This part holds a 100 mm stoneware lid, hinges it to the jar and gives the latch something to pull on. All sizes count from the lid's axis and the lower face of the groove round its edge.

The groove has a 93 mm root and is 2.8 mm wide, above a 99 mm bead. On one side are two fixed hinge pins of 2.5 mm wire, 59.1 mm out and 15.4 mm down. They point inward and end 6 mm from the centre plane, and the part meets them 9 mm from it. Opposite, a latch loop's 2.5 mm crossbar pulls down 54.1 mm out, on a surface 1.8 mm up. The loop is 25.9 mm wide inside, and its crossbar dips 1 mm in the middle. It must not slide off outward, yet must pass over the part when slack, so stay within 63.5 mm of the axis.

The latch pulls with 110 N, 170 N at its peak; the hinge takes 85 N. Stoneware varies by 1%. Dishwasher use, 200,000 a year.

Fired stoneware can't be gripped to a close size, so I hold it with a ring sprung into the groove: 2.5 mm cold-drawn 304 stainless wire, bent from coil in one run. The program draws its free form, but with the eyes already closed. Bent as it sits in the shut jar, under load, it would only touch the 93 mm root without gripping it, and would add no spring at the hinge or latch. So each half ring is bent 4° further than it sits and its corners 2°, the hinge legs 11° further at the root and 8° at the knee, and the tongue 8° less at the root and 4° less at the seat. Near its corners the free ring lies 0.7 mm inside its place on the lid. A root 1% small is 0.47 mm less in radius, so the ring grips that too. The free eyes stand 1.5 mm above their place under load, and the tongue's seat 0.5 mm.

On the latch side the ring runs out as a tongue, 17 mm wide between wire centres. Under load it dips 0.7 mm to a seat under the crossbar, then rises at 3° to a closed tip 7.5 mm further out. The crossbar's dip catches on that tip. With the loop there, 12 mm from the root, each leg sees at most 85 × 12 / 1.53 = 670 MPa, under the yield of 1,100.

On the hinge side two legs go down to eyes of 3 mm bore, so the lid has play to settle level. Each eye wraps 240° and ends in a 1 mm tail. The gap left to the leg is about 1.5 mm, too small for the pin. The eyes are bent open and closed with pliers once the lid is hung.

CAD program (OpenSCAD, mm):

```openscad
/*
Lid ring, drawn free, as it is bent, but with its eyes already closed. The latch is at +x. Sizes are those in the shut jar, and FREE turns them into the free form.

The origin is on the lid's axis, level with the middle of the wire in the groove: 1.25 mm above the groove's lower face.
*/

$fn = 96;
BAND_FN = 360;

JAR_H = 165;
NECK_RING_Z = 153;
NECK_GROOVE_D = 94.5;
GASKET_T = 4;
SQUEEZE = 0.8;
LID_RING_Z = 4.8;
LID_GROOVE_D = 93;
WIRE = 2.5;
END_CHAMFER = 0.3;
BEND_R = 2.75;
BOW_R = 6;
// a ring's corners stand so far outside its circle
NECK_RUN_OUT = 1;
LID_RUN_OUT = 0.5;
// under load each pin lies so far off the middle of its eye
EYE_SEAT = 0.2;
COIL_SEAT = 0.5;
HOOK_REACH = 11.5;
HOOK_ANGLE = 163;
ROOT_L = 3;
LEG_RISE = 0.5;
LEG_ANGLE = 77;
EYE_WRAP = 240;
EYE_TAIL = 1;
HINGE_Y = 9;
TONGUE_L = 7.5;  // counts from the tongue's seat
TONGUE_ANGLE = 3;
SEAT_DROP = 0.7;
PIVOT_X = 59.5;
PIVOT_RISE = 5.5;
SHANK_L = 11.6;
SHANK_ANGLE = 258;
ARM_ANGLE = 306;
TONGUE_Y = 8.5;

// FREE is how many degrees further a bend is made than it sits in the shut jar, or less far if negative
BAND_FREE = 4;  // each half ring, so it grips the groove
CORNER_FREE = BAND_FREE / 2;  // so the tongue and the hinge legs keep their heading
// hinge legs
ROOT_FREE = 11;
KNEE_FREE = 8;
TONGUE_FREE = -8;
SEAT_FREE = -4;

function unit(v) = v / norm(v);

// A step at an angle in the front view.
function polar(length, angle) = [length * cos(angle), 0, length * sin(angle)];

// Where a ring turns outward, y in front of the middle; side is -1 at the hinge, 1 at the latch.
function ring_corner(radius, y, side) = [side * sqrt(radius^2 - y^2), -y, 0];

LID_Z = JAR_H + GASKET_T - SQUEEZE;
NECK_RING_R = (NECK_GROOVE_D + WIRE) / 2;
LID_RING_R = (LID_GROOVE_D + WIRE) / 2;
NECK_CORNER_R = NECK_RING_R + NECK_RUN_OUT;
LID_CORNER_R = LID_RING_R + LID_RUN_OUT;
NECK_RING_AT = [0, 0, NECK_RING_Z];
LID_RING_AT = [0, 0, LID_Z + LID_RING_Z];
HOOK_Y = HINGE_Y + BEND_R;
HOOK_ROOT = NECK_RING_AT + [ring_corner(NECK_CORNER_R, HOOK_Y, -1).x, 0, 0];
HINGE_AT = HOOK_ROOT + polar(HOOK_REACH, HOOK_ANGLE);
PIVOT_AT = NECK_RING_AT + [PIVOT_X, 0, PIVOT_RISE];
CRANK = polar(SHANK_L, SHANK_ANGLE) + polar(BEND_R, SHANK_ANGLE - 90);  // from the lever's pins to its coils
CATCH_AT = PIVOT_AT + CRANK - polar(COIL_SEAT, ARM_ANGLE);

// A point turned about a corner in the front view, anticlockwise.
function swing(point, corner, angle) =
    let (c = cos(angle), s = sin(angle), step = point - corner)
    corner + [step.x * c - step.z * s, step.y, step.x * s + step.z * c];

// The wire's line is a list of stations, each a point and the heading there.
function arc(start, heading, inward, radius, turn, fn) =
    let (steps = ceil(turn * fn / 360))
    [for (i = [0 : steps])
        let (a = turn * i / steps)
        [start + radius * (heading * sin(a) + inward * (1 - cos(a))),
         heading * cos(a) + inward * sin(a)]];

function bend(before, corner, after, radius) =
    let (
        heading = unit(corner - before),
        ahead = unit(after - corner),
        turn = acos(heading * ahead),
        inward = unit(ahead - heading * (heading * ahead))
    )
    arc(corner - heading * radius * tan(turn / 2), heading, inward, radius, turn, $fn);

// A line through the points, with a bend at each corner.
function bent_line(points, radii) =
    [for (i = [0 : len(radii) - 1])
        each bend(points[i], points[i + 1], points[i + 2], radii[i])];

// The free front half of the ring and its two corners, from the radius and corners it has in the groove
shut_left = ring_corner(LID_CORNER_R, HINGE_Y, -1);
shut_right = ring_corner(LID_CORNER_R, TONGUE_Y, 1);
short = acos(LID_RING_R / LID_CORNER_R);
straight = sqrt(LID_CORNER_R^2 - LID_RING_R^2);
shut_start = atan2(shut_left.y, shut_left.x) + short;
shut_end = atan2(shut_right.y, shut_right.x) - short;
free_radius = LID_RING_R * (shut_end - shut_start) / (shut_end - shut_start + BAND_FREE);
start = shut_start - CORNER_FREE;
end = shut_end + CORNER_FREE;
shift = shut_right.y - free_radius * sin(end) - straight * cos(end);  // the tongue keeps its width
band_start = [free_radius * cos(start), free_radius * sin(start) + shift, 0];
band_end = [free_radius * cos(end), free_radius * sin(end) + shift, 0];
left = band_start + [sin(start), -cos(start), 0] * straight;
right = band_end + [-sin(end), cos(end), 0] * straight;

// Hinge leg and tongue in their shut form
root = [ROOT_L, 0, 0];
middle = HINGE_AT - LID_RING_AT + [0, -HINGE_Y, EYE_SEAT] + left - shut_left;
shut_foot = middle + polar(BEND_R, LEG_ANGLE + 90);
shut_knee = shut_foot + polar((LEG_RISE - shut_foot.z) / sin(LEG_ANGLE), LEG_ANGLE);
shut_eye_end = middle + polar(BEND_R, LEG_ANGLE + 90 + EYE_WRAP);
shut_tail = shut_eye_end + polar(EYE_TAIL, LEG_ANGLE + 180 + EYE_WRAP);
shut_seat = [CATCH_AT.x, -TONGUE_Y, -SEAT_DROP] + right - shut_right;
shut_tip = shut_seat + polar(TONGUE_L, TONGUE_ANGLE + SEAT_FREE);

// From the shut form to the free one: each bend swings all that lies beyond it
function free_leg(point) = swing(point, left - root, -ROOT_FREE);
function free_eye(point) = free_leg(swing(point, shut_knee, KNEE_FREE));
function free_tongue(point) = swing(point, right + root, -TONGUE_FREE);

knee = free_leg(shut_knee);
foot = free_eye(shut_foot);
eye_end = free_eye(shut_eye_end);
tail = free_eye(shut_tail);
seat = free_tongue(shut_seat);
tip = free_tongue(shut_tip);
tail_heading = unit(eye_end - tail);

front = [
    [tail, tail_heading],
    [tail + tail_heading * END_CHAMFER, tail_heading],
    each arc(eye_end, tail_heading, [tail_heading.z, 0, -tail_heading.x], BEND_R, EYE_WRAP, $fn),
    each bent_line([foot, knee, left - root, left, band_start], [BEND_R, BEND_R, BEND_R]),  // hinge leg
    each arc(band_start, [-sin(start), cos(start), 0], [-cos(start), -sin(start), 0],
             free_radius, end - start, BAND_FN),
    each bent_line([band_end, right, right + root, seat, tip, [tip.x, 0, tip.z]],
                   [BEND_R, BEND_R, BOW_R, BOW_R]),  // tongue, with a shallow seat for the catch loop
    [[tip.x, 0, tip.z], [0, 1, 0]]
];

d = WIRE;

// A direction across the wire at each station, carried along without twist
function across(previous, heading) = unit(previous - heading * (previous * heading));
sides = [for (i = 0, side = [0, 1, 0];
              i < len(front);
              i = i + 1, side = i < len(front) ? across(side, front[i][1]) : side) side];

function wire_circle(station, side, r) =
    let (up = cross(station[1], side))
    [for (j = [0 : $fn - 1])
        let (a = 360 * j / $fn)
        station[0] + r * (side * cos(a) + up * sin(a))];

// Skin over a row of rings with equally many points, closed at both ends.
module skin(rings) {
    n = len(rings);
    m = len(rings[0]);
    polyhedron(
        points = [for (ring = rings) each ring],
        faces = [
            [for (j = [0 : m - 1]) j],
            for (i = [0 : n - 2], j = [0 : m - 1])
                let (k = (j + 1) % m)
                [i * m + j, (i + 1) * m + j, (i + 1) * m + k, i * m + k],
            [for (j = [m - 1 : -1 : 0]) (n - 1) * m + j]
        ],
        convexity = 10
    );
}

module lid_ring() {
    front_rings = [for (i = [0 : len(front) - 1])
        wire_circle(front[i], sides[i], i == 0 ? d / 2 - END_CHAMFER : d / 2)];
    back_rings = [for (i = [len(front) - 2 : -1 : 0])
        [for (p = front_rings[i]) [p.x, -p.y, p.z]]];
    skin(concat(front_rings, back_rings));
}

lid_ring();
```
